- Lower cross member of a frame worn on the back. Four air muscles are anchored in it and pull it upward.
- Datum: the beam's middle.
- Muscles: M12 studs pass through vertically at 50 and 115 mm either side. Each pulls up through a 24 mm washer under the beam, with 2.2 kN at 50 and 2.0 kN at 115.
- A strut bears down on the middle of the top face and is located by an 8 mm peg.
- Uprights of 25 × 25 mm stand on top at ±165. Flat gussets join them to the beam's front and rear, with M5 bolts at ±145 and ±169 at the beam's mid-height.
- A block with a 12 mm head closes each end, and its tongue shares those bolts. The heads' outer faces lie at ±194. Each block brings up to 105 N m of twist and, 17 mm outside its face, 1.75 kN of upward pull.
- Worn over sweaty clothes.
- Ten a year.

The beam bends between uprights and strut, and needs flat faces and open ends, so it is 6061 box tube, sawn to 364 mm (2 × (194 − 12)) and drilled. It is 25 mm deep to lie flush with the uprights under the gussets.

I make it 40 mm high with a 1.5 mm wall. The blocks' upward pull gives 81 N m over the uprights, and the muscles give 110 N m over the strut. Less the 8.1 mm peg hole, the section modulus there is about 1,650 mm³, so the stress is 67 MPa. If the end twist went through the tube, it would add 105 N m / (2 × 23.5 × 38.5 × 1.5 mm³) = 39 MPa of shear.

The stud holes are 12.5 mm and go through both walls. The peg hole is in the top wall only. The bolts work in shear, so their holes are 5.1 mm. Black anodising stands up to sweat.

The model, in CadQuery:

```python
"""Base beam."""

import cadquery as cq

LEFT, RIGHT = 1, -1
SIDES = {LEFT: "left", RIGHT: "right"}
CLEAR = {3: 3.4, 4: 4.5, 5: 5.5, 6: 6.6, 12: 12.5}
FITTED = 5.1  # hole for an M5 bolt that works in shear
UPRIGHT_X = 165
TUBE = 25
TUBE_WALL = 1.5
TUBE_R = 1
BEAM_H = 40
BASE_BEAM_BOLTS = [(-20, -20), (4, -20)]
SLEEVE_HOLE = 8.1
CORNER_T = 12
HIP = dict(fixed=3)  # thickness of the fixed link
HIP_X = 197
MUSCLE_X = dict(shoulder=115, elbow=50)


def box_tube(length, height, width=TUBE, wall=TUBE_WALL):
    """Along x, about its middle."""
    bore = cq.Workplane("XY").box(length, width - 2 * wall, height - 2 * wall)
    return cq.Workplane("XY").box(length, width, height).edges("|X").fillet(TUBE_R).cut(bore)


BASE_BEAM_L = 2 * (HIP_X - HIP["fixed"] - CORNER_T)
ARM_MUSCLES = [(s * MUSCLE_X[m], 0) for s in SIDES for m in ("shoulder", "elbow")]


def make_base_beam():
    bolts = [(s * (UPRIGHT_X + x), BEAM_H / 2 + z) for s in SIDES for x, z in BASE_BEAM_BOLTS]
    bolt_holes = cq.Workplane("XZ").pushPoints(bolts).circle(FITTED / 2).extrude(TUBE, both=True)
    muscle_holes = cq.Workplane("XY").pushPoints(ARM_MUSCLES).circle(CLEAR[12] / 2).extrude(BEAM_H, both=True)
    sleeve_hole = cq.Workplane("XY").circle(SLEEVE_HOLE / 2).extrude(BEAM_H)
    return box_tube(BASE_BEAM_L, BEAM_H).cut(bolt_holes).cut(muscle_holes).cut(sleeve_hole)


result = make_base_beam()
```
